We need a support for a swivel antenna on the deck of a small robot. The antenna screws onto a bulkhead jack whose axis lies level. The jack has a 6.35 mm thread, a hexagonal flange 8 mm across flats behind the support, and a washer and nut in front. Up to 4 mm of support fits between flange and washer. The jack must not turn when the antenna is tightened.

Datum: on the deck, below the jack's axis, at the washer's face; x runs away from the antenna, y toward the robot's front. Two M3 screws hold the support down, at (9.3, 7.7) and (17.3, 7.7). The deck ends at x 25.5 and y −6.3; a switch stands at y 13.

If the robot falls, 15 N pushes toward +x, 76 mm above the jack. Indoor use, 1,000 a year.

An upright for the jack and a foot for two screws make an L, and standard 25.4 x 12.7 x 3.175 mm aluminium angle already has that shape, but for a fillet in its inside corner. The flange sits right in that corner, and the fillet would hold it off the upright. I saw off 17.1 mm, mill the inside corner square with a sharp-cornered end mill, mill the upright to 12.4 mm wide with a rounded top, drill it, and anodise it black. No tool is needed.

The long leg is the foot. It runs toward +x, the way the antenna is pushed, so its far end takes the pressure and the screws see little pull.

The jack's hole is 6.5 mm, with its axis 7.275 mm above the deck. That puts one flat of the flange 0.1 mm above the foot. The flange's corners reach further out than its flats, so they strike the foot and the jack can't turn.

The weakest section is beside the hole, where 5.9 mm of width remains. There 15 × 76 = 1,140 N mm gives about 115 MPa, less than half the yield of 6061-T6, even if flange and washer lend no help.

The model, in FreeCAD:

```python
"""Antenna post. The angle's corner lies along y, and its foot points to +x."""

import math
import FreeCAD as App
import Part
from FreeCAD import Vector

DECK_SCREW_X, DECK_SCREW_Y = 23, 41
M3_CLEAR = 3.4
ANTENNA_Y = 48.7
SMA_AF = 8
SMA_HOLE_D = 6.5
POST_FACE_X, POST_H, POST_W = -5.7, 12.7, 12.4
POST_FOOT_L, POST_FOOT_W, POST_T, POST_ROOT_R, FLANGE_PLAY = 25.4, 17.1, 3.175, 3.5, 0.1
POST_SCREWS = [(-15, DECK_SCREW_Y), (-DECK_SCREW_X, DECK_SCREW_Y)]
POST_RISE = POST_T + FLANGE_PLAY + SMA_AF / 2


def edges_at(shape, y, z):
    """The upright's edges along x at this point and at its mirror image across y = 0."""
    return [e for e in shape.Edges
            if math.dist((e.CenterOfMass.x, abs(e.CenterOfMass.y), e.CenterOfMass.z), (POST_T / 2, y, z)) < 0.01]


POST_HOLES = [(POST_FACE_X - x, ANTENNA_Y - y) for x, y in POST_SCREWS]


def antenna_post_upright():
    """The upright and the end of the foot, with y = 0 under the jack and z = 0 on the deck."""
    side, far = POST_W / 2, POST_FOOT_W - POST_W / 2
    points = [(-side, 0), (far, 0), (far, POST_T), (side, POST_T), (side, POST_H), (-side, POST_H), (-side, 0)]
    outline = Part.Face(Part.makePolygon([Vector(0, y, z) for y, z in points]))
    upright = outline.extrude(Vector(POST_T, 0, 0))
    upright = upright.makeFillet(POST_H - POST_RISE, edges_at(upright, side, POST_H))
    return upright.makeFillet(POST_ROOT_R, edges_at(upright, side, POST_T))


foot = Part.makeBox(POST_FOOT_L, POST_FOOT_W, POST_T, Vector(0, -POST_W / 2, 0))
post = antenna_post_upright().fuse(foot).removeSplitter()

holes = [Part.makeCylinder(SMA_HOLE_D / 2, POST_T + 2, Vector(-1, 0, POST_RISE), Vector(1, 0, 0))]
for x, y in POST_HOLES:
    holes.append(Part.makeCylinder(M3_CLEAR / 2, POST_T + 2, Vector(x, y, -1)))

result = post.cut(holes)
Part.show(result)
```
